Motor power, signals and compressed air for a welding robot plug in at this plate, which closes a 140 × 64 mm window in the sheet-steel rear wall of its connector box. It holds an M40 power socket with a Ø50 collar and a 46 mm nut, an M32 signal socket with a Ø42 collar and a 36 mm nut, and an M14 air union 17 mm across flats; all the nuts have to pass the window. Measured from the window's centre, another cover's edge lies 47 mm above and the wall's flat ends 54 mm below; the plate seals on 1 mm rubber to IP54, takes the push and pull of plugs by hand, and is needed 400 times a year.

With the sockets on a plate of their own, they can be fitted and wired on the bench and put in through the window. The plate is laser cut from 2 mm DC01 and powder coated.

It measures 170 × 92 mm, which overlaps the window by 15 mm at the ends and 14 mm above and below. Its upper edge stays 1 mm short of the neighbouring cover. Four M4 holes on 156 × 78 mm lie in that overlap, outside the window.

The two large sockets sit on the centre line, 66 mm apart, so 20 mm remain between their collars for fingers and plug rings. The air union goes into a corner, 59 mm across and 21 mm down. Its nut just passes the window there, and its hexagon clears the signal socket's collar by at least 1.8 mm. That is tight for a spanner, so the union goes in before the signal socket.

The part in build123d (millimetres):

```python
"""Socket plate."""

from build123d import *

def corners(length, width):
    return [(-length / 2, -width / 2), (length / 2, -width / 2), (length / 2, width / 2), (-length / 2, width / 2)]


CLEAR = {3: 3.4, 4: 4.5, 5: 5.5, 6: 6.6, 8: 9, 10: 11, 14: 15.5, 16: 18}
BOX_SHEET = 2
BOX_WINDOW = (140, 64)
SOCKET_PLATE = (170, 92)
PLATE_SCREWS = corners(156, 78)
SOCKETS = {"Power socket": (-32, 0, 40), "Signal socket": (34, 0, 32), "Air bulkhead": (59, 21, 14)}  # across, down, thread


def prism(sketch, z0, z1, face=Plane.XY, mode=Mode.ADD, taper=0):
    """A sketch extruded from z0 to z1 above a face; taper draws its walls in on the way."""
    start = face.offset(z0)
    way = start if z1 > z0 else start.reverse()
    with BuildPart() as feature:
        with BuildSketch(start) as section:
            add(sketch)
        extrude(section.sketch, abs(z1 - z0), dir=way.z_dir)
        if taper:
            draft(feature.faces().filter_by(way, reverse=True), way, taper)
    add(feature.part, mode=mode)


def socket_plate_outline(gasket=False):
    with BuildSketch() as plate:
        RectangleRounded(*SOCKET_PLATE, 5)
        with Locations(*PLATE_SCREWS):
            Circle(CLEAR[4] / 2, mode=Mode.SUBTRACT)
        if gasket:
            RectangleRounded(*BOX_WINDOW, 6, mode=Mode.SUBTRACT)
        else:
            for x, y, thread in SOCKETS.values():
                with Locations((x, y)):
                    Circle(thread / 2 + 0.25, mode=Mode.SUBTRACT)
    return plate.sketch


sketch = socket_plate_outline()
thickness = BOX_SHEET

with BuildPart() as sheet:
    prism(sketch, 0, thickness)

result = sheet.part
```
